- A cover round the last joint of a robot's arm, just above the tool flange. It turns with the hand.
- Datum: where the joint's fore-and-aft axis crosses the arm's centre line.
- Inside is a fixed motor module. With its mount plate it is 56 mm in diameter from 26 mm in front to 25.5 mm behind, and 44 mm in diameter from there to 35.5 mm behind. The hand turns ±45° round it.
- Two plugs stand out of the module's rear, up to 44 mm, within 18.5 mm of the axis.
- Fixing: a plate on the hand, 5 mm thick, 32 mm wide at its foot and 36 mm at the axis, with its face 32 mm in front. It has one M3 thread, 24 mm below the datum.
- The tool face is 40.5 mm below the datum; grippers of any shape bolt on there.
- Only knocks and handling load it. 100 a year, painted to match the arm.

Grippers vary, so the cuff must end above the tool face. It stops 0.5 mm short of it and reaches 2 mm above the joint's axis, 42 mm in all.

The section is a full oval, about 69 mm wide and 78 mm deep with a 2 mm wall, and goes round the module. The plugs would hit the rear wall, so I cut a notch there with a radius of 23 mm about the joint's axis. Because it is centred on that axis, the plugs stay clear at every angle of the hand. For the plugs alone 20 mm would do, but then, level with the axis, just outside the notch, the wall would pass the module's rear edge with only about 0.1 mm, less than sintering can hold, and the cuff would rub as the hand turns. A radius of 23 mm leaves 1 mm.

One screw alone would let the cuff twist. Behind it I fill the front into a pad a little wider than the plate, and the pad bears over most of the cuff's height. That stops the cuff from tilting. If the pad were flat, only friction would keep the cuff from turning about the screw, and a knock could turn it against the module. So the pad has a lip 2 mm thick on each side, which follows the plate's edge and reaches 3 mm back over it with 0.2 mm of play. A knock can then turn the cuff by only about 0.2 mm at the joint's axis, out of the notch's 1 mm. The plate narrows toward its foot, so the cuff still slides on from below. The screw's head sits in a 6.5 mm counterbore. A shallow band, 0.6 mm deep, finishes the upper rim. Sintered PA12 makes pad and thin wall in one piece, without a mould, and takes paint after sanding.

The model, in CadQuery:

```python
"""Cuff. The origin is on the arm's centre line, 911 mm below the brief's datum; z points up and -y to the front."""

import math
import cadquery as cq

SHOULDER_Z = 1362
UPPER_ARM, FOREARM, WRIST = 225, 160, 66  # shoulder to elbow, elbow to wrist pitch, wrist pitch to wrist roll
ELBOW_Z = SHOULDER_Z - UPPER_ARM
WRIST_Z = ELBOW_Z - FOREARM
HAND_Z = WRIST_Z - WRIST
GAP = 1  # between a mount plate and the link that turns over it
CLEARANCE = {2: 2.4, 2.5: 2.9, 3: 3.4, 4: 4.5, 5: 5.5, 6: 6.6}  # ISO 273
J56_PLATE = 4
J56_FACE = J56_PLATE + GAP  # height of the output face
WRIST_FRONT = 22
CUFF_SCREW = (0, 24)
WRIST_CHEEK_T, WRIST_CHEEK_RADIUS, WRIST_CHEEK_HALF = 5, 18, 16
COVER_M = 3
COVER_SEAT = 2.5
COVER_SINK = 6.5
CUFF_ROWS = ((865, 31, -37, 38, 0, 3.4, 3.4), (885, 34, -38, 40, 0, 3.6, 3.6), (920, 34.5, -38, 40, 0, 3.8, 3.8))
THIN_WALL = 2
CUFF_Z, CUFF_NOTCH, CUFF_RIM = (871, HAND_Z + 2), 23, (3, 0.6)
CUFF_LIP = (2, 3, 0.2)  # thickness, reach over the edge of the hand's plate, play


def running(lengths):
    """The running total of some lengths, from 0."""
    totals = [0]
    for length in lengths:
        totals.append(totals[-1] + length)
    return totals


def eased(rows, count):
    """Rows at even steps, on curves that pass through the given ones and never overshoot them."""
    steps = [math.hypot(b[0] - a[0], max(abs(v - u) for u, v in zip(a[1:4], b[1:4]))) for a, b in zip(rows, rows[1:])]
    rates = [[(v - u) / h for u, v in zip(a, b)] for a, b, h in zip(rows, rows[1:], steps)]
    slopes = [rates[0], *([2 * p * q / (p + q) if p * q > 0 else 0 for p, q in zip(a, b)] for a, b in zip(rates, rates[1:])), rates[-1]]
    ends, out = running(steps), []
    for s in (ends[-1] * i / (count - 1) for i in range(count)):
        k = min(sum(end <= s for end in ends), len(steps)) - 1
        t, h = (s - ends[k]) / steps[k], steps[k]
        out.append([(1 + 2 * t) * (1 - t) ** 2 * a + t * (1 - t) ** 2 * h * p + t * t * (3 - 2 * t) * b + t * t * (t - 1) * h * q for a, b, p, q in zip(rows[k], rows[k + 1], slopes[k], slopes[k + 1])])
    return out


def inset(rows, wall):
    """Rows (z, half width, front, back, ...) moved in by a wall, square to the slope of each side."""
    out = []
    for k, row in enumerate(rows):
        a, b = rows[max(k - 1, 0)], rows[min(k + 1, len(rows) - 1)]
        slopes = [(b[i] - a[i]) / (b[0] - a[0]) * sign for i, sign in ((1, 1), (2, -1), (3, 1))]
        lean = min(slopes, key=abs) if min(slopes) * max(slopes) > 0 else 0
        rise = wall * lean / math.hypot(1, lean)
        moves = [wall * math.hypot(1, slope) - rise * slope for slope in slopes]
        out.append([row[0] + rise, row[1] - moves[0], row[2] + moves[1], row[3] - moves[2], *row[4:]])
    return out


def oval(z, half, front, back, widest, front_n, back_n):
    """A section across Z. n: 2 an ellipse, 3 full, 6 nearly square."""
    points = []
    for deep, n, sign in ((front - widest, front_n, 1), (back - widest, back_n, -1)):
        fine = [cq.Vector(sign * half * math.copysign(abs(math.cos(t)) ** (2 / n), math.cos(t)), widest + deep * abs(math.sin(t)) ** (2 / n), z) for t in (k * math.pi / 200 for k in range(201))]
        run = running((b - a).Length for a, b in zip(fine, fine[1:]))
        for s in (run[-1] * k / 12 for k in range(12)):
            i = sum(length <= s for length in run) - 1
            points.append(fine[i] + (fine[i + 1] - fine[i]) * ((s - run[i]) / (run[i + 1] - run[i])))
    edge = cq.Edge.makeSpline(points[18:] + points[:18], periodic=True, parameters=list(range(25)))
    return cq.Wire.assembleEdges([edge])


def body(wall=0.0):
    """The solid of the skin, or what lies a wall inside it."""
    rows = eased(CUFF_ROWS, 6)
    if wall:
        rows = inset(rows, wall)
    return cq.Workplane(obj=cq.Solid.makeLoft([oval(*row) for row in rows]))


FAR = 300


def slab(z0, z1):
    return cq.Workplane("XY", origin=(0, 0, z0)).box(2 * FAR, 2 * FAR, z1 - z0, centered=(True, True, False))


def over_plate(grow, y0, y1):
    """A block from y0 to y1 with the tapered outline of the hand's plate, wider by grow on each side."""
    side = [(WRIST_CHEEK_HALF + grow, CUFF_Z[0] + 2), (WRIST_CHEEK_RADIUS + grow, CUFF_Z[1] - 2)]
    outline = side + [(-x, z) for x, z in side[::-1]]
    return cq.Workplane("XZ", origin=(0, y0, 0)).polyline(outline).close().extrude(y0 - y1)


cuff = body().intersect(slab(*CUFF_Z)).cut(body(THIN_WALL))

# for the plugs and the module's rear edge
cuff = cuff.cut(cq.Workplane("XZ", origin=(0, 0, HAND_Z)).circle(CUFF_NOTCH).extrude(-FAR))

cuff = cuff.cut(slab(CUFF_Z[1] - CUFF_RIM[0], CUFF_Z[1] + 1).cut(body(CUFF_RIM[1])))

# a pad on the whole cheek, with a lip over each edge
face = WRIST_FRONT + J56_FACE + WRIST_CHEEK_T
thick, reach, play = CUFF_LIP
pad = over_plate(play + thick, -FAR, reach - face).cut(over_plate(play, -face, 0))
cuff = cuff.union(pad.intersect(body(1.0)))

screw = cq.Workplane("XZ", origin=(CUFF_SCREW[0], -face, HAND_Z - CUFF_SCREW[1]))
cuff = cuff.cut(screw.workplane(offset=COVER_SEAT).circle(COVER_SINK / 2).extrude(20 - COVER_SEAT))
cuff = cuff.cut(screw.workplane(offset=-1).circle(CLEARANCE[COVER_M] / 2).extrude(COVER_SEAT + 2))

result = cuff
```
